In a cassette recorder the capstan pulls the tape at 47.6 mm/s while it turns at 455 rpm. With heights measured from the thrust face on which it stands, it carries a flywheel with a 2.00 mm bore from 0.9 to 5.4 mm, runs in a bronze bearing of 2.05 mm bore from 5.8 to 15.05 mm, and carries two sleeves of 2.00 mm bore, pressed on from above, between 15.2 and 20.6 mm. A rubber roller reaching from 25.5 to 31.5 mm presses the 3.81 mm tape on it with 2.9 N, centred at 28.5 mm; the lid above begins at 35 mm, and 100,000 shafts are needed a year.

Speed fixes the diameter at the tape: 47.6 x 60/(π x 455) = 2.00 mm. An error of 0.02 mm there is 1% of speed, so the shaft is ground. Tape and bearing both rub it, hence hardened 420 stainless steel.

Up to 20.6 mm the shaft measures 2.02 mm. That gives 0.02 mm of interference in flywheel and sleeves, and 0.03 mm of clearance in the bearing. Above, it is 2.00 mm, so the sleeves pass the tape's surface without being forced over it. Two plain cylinders are also all that the grinder has to make.

The roller's force acts 13.45 mm above the bearing: 2.9 x 13.45 = 39 N mm, or 50 MPa in a 2 mm shaft. It bends by about 0.025 mm at the roller, besides the tilt that the bearing's clearance allows: 0.015 mm above the bearing, and 0.010 mm because the shaft also bends within it. The shaft is 31.7 mm long and ends just above the roller. Both ends have 0.3 mm chamfers to lead the parts on.

The model, in FreeCAD:

```python
"""Capstan. The thrust face, from which the brief measures heights, lies at z = 4.4."""

import FreeCAD as App
import Part
from FreeCAD import Vector

SEAT_Z = 28.6
CASSETTE_T = 8.6
CAPSTAN_D = 2
TAPE_Z = SEAT_Z + CASSETTE_T / 2
PLAY_Z = (22.2, 23.8)
CAPSTAN_SEAT = CAPSTAN_D + 0.02
PINION_FELT = 0.5
DISC_Z = (PLAY_Z[1] + PINION_FELT, 25)
THRUST_Z = 4.4
CAPSTAN_TOP = TAPE_Z + 3.2

# journal, and press seats of the flywheel and the pinion's sleeves
seat = Part.makeCylinder(CAPSTAN_SEAT / 2, DISC_Z[1] - THRUST_Z, Vector(0, 0, THRUST_Z))
shaft = Part.makeCylinder(CAPSTAN_D / 2, CAPSTAN_TOP - DISC_Z[1], Vector(0, 0, DISC_Z[1]))
capstan = seat.fuse(shaft)

# rims of the two end faces
rims = [
    e
    for e in capstan.Edges
    if isinstance(e.Curve, Part.Circle) and abs(e.Curve.Center.z - DISC_Z[1]) > 0.01
]
result = capstan.makeChamfer(0.3, rims)
Part.show(result)
```
